- Two of these face each other in a gripper, turned by 180°, driven by one pinion between them. Each carries a finger.
- Datum: pinion axis at the guide's floor; y is the way of travel, 5 mm each way.
- Pinion: module 0.5, 20 teeth, 20°, from z = 1 to 7.
- Guide: x = 4.45 to 10.05, z = 0 to 8, 44 mm long, centred. A 3 mm cover lies on top from y = −15.5; where x is over 4, it is cut away beyond y = 7.5.
- The guide's floor has a slot 2.4 mm wide and deep, 12 long, centred at (7.3, 13), to limit the travel.
- The finger is bolted against a face at y = 22 by two M2.5 screws at x = ±4.3, z = 15.5.
- Grip force up to 25 N at z = 75.
- Dry or lightly greased; 200 a year.

The jaw is rack, slide and finger mount in one, so nothing between the teeth and the finger's own screws can work loose. Small teeth and a sliding fit ask for steel; 11SMnPb30 mills cleanly and is blackened. It is cut from flat bar, with the teeth last.

The bar is 5.5 × 7.9 mm and 42 long, using nearly the whole guide so that the finger's pull cocks it as little as possible. Thirteen tooth gaps cover the travel of 5 mm each way.

At the front a neck rises through the cover's cut-out into a head 20 mm wide and 6 thick, with both finger threads. The neck is the weak point: 25 N × 67 mm = 1,675 N mm on a section 5.5 wide and 6 thick gives 1,675 / 33 = 51 MPa, low for this steel. A 3.2 mm fillet eases the corner.

A hole in the underside takes a 2 mm pin that runs in the floor's slot and stops the jaw.

The part in FreeCAD (millimetres):

```python
"""Jaw. A rack with the head that carries a finger. The guide's floor, z = 0 in the brief, is at z = 62 here."""

import math
import FreeCAD as App
import Part
from FreeCAD import Vector

FIT = 0.02
BODY_END = 70
MODULE = 0.5
TEETH = 20
RACK_GAPS = 13
RACK_Z = 62
RACK_BACK = 10
RACK_Y_ENDS = (-20, 22)
SLIDE_PLAY = 0.05
JAW_HEAD = 6
JAW_Z = (73.5, 85)
JAW_PIN = (7.3, 13)
FINGER_SCREWS = 8.6
FINGER_SCREW_Z = 77.5

RACK_FRONT = MODULE * (TEETH / 2 - 1)  # the tips of a rack's teeth
JAW_FILLET = 3.2


def jaw_side():
    """The jaw seen along x. Top and under are meant with the fingers hanging down: top lies on the guide's floor."""
    (tail, nose), top, under = RACK_Y_ENDS, RACK_Z + SLIDE_PLAY, BODY_END - SLIDE_PLAY
    neck = nose - JAW_HEAD
    points = [
        (neck - JAW_FILLET, under),
        (tail, under),
        (tail, top),
        (nose, top),
        (nose, JAW_Z[1]),
        (neck, JAW_Z[1]),
        (neck, under + JAW_FILLET),
    ]
    points = [Vector(RACK_FRONT, y, z) for y, z in points]
    bend = JAW_FILLET * (1 - math.sqrt(0.5))
    fillet = Part.Arc(points[-1], Vector(RACK_FRONT, neck - bend, under + bend), points[0]).toShape()
    return Part.Face(Part.Wire(Part.makePolygon(points).Edges + [fillet]))


head, flank = (RACK_Y_ENDS[1] - JAW_HEAD, RACK_Y_ENDS[1]), math.tan(math.radians(20))
half = lambda x: math.pi * MODULE / 4 + 0.02 + (MODULE * TEETH / 2 - x) * flank
tip, root = RACK_FRONT - 0.1, MODULE * (TEETH / 2 + 1.25)

part = jaw_side().extrude(Vector(RACK_BACK - RACK_FRONT, 0, 0))
part = part.fuse(Part.makeBox(2 * RACK_BACK, JAW_HEAD, JAW_Z[1] - JAW_Z[0], Vector(-RACK_BACK, head[0], JAW_Z[0])))
part = part.removeSplitter()

corners = [(tip, -half(tip)), (root, -half(root)), (root, half(root)), (tip, half(tip)), (tip, -half(tip))]
gap = Part.Face(Part.makePolygon([Vector(x, y, RACK_Z) for x, y in corners])).extrude(Vector(0, 0, BODY_END - RACK_Z))
pitch = math.pi * MODULE
part = part.cut([gap.translated(Vector(0, (i - (RACK_GAPS - 1) / 2) * pitch, 0)) for i in range(RACK_GAPS)])

screws = [
    Part.makeCylinder(2.5 / 2, JAW_HEAD, Vector(x, head[0], FINGER_SCREW_Z), Vector(0, 1, 0))
    for x in (-FINGER_SCREWS / 2, FINGER_SCREWS / 2)
]
pin = Part.makeCylinder((2 - FIT) / 2, 4, Vector(*JAW_PIN, RACK_Z))
part = part.cut(screws + [pin])

result = part
Part.show(result)
```
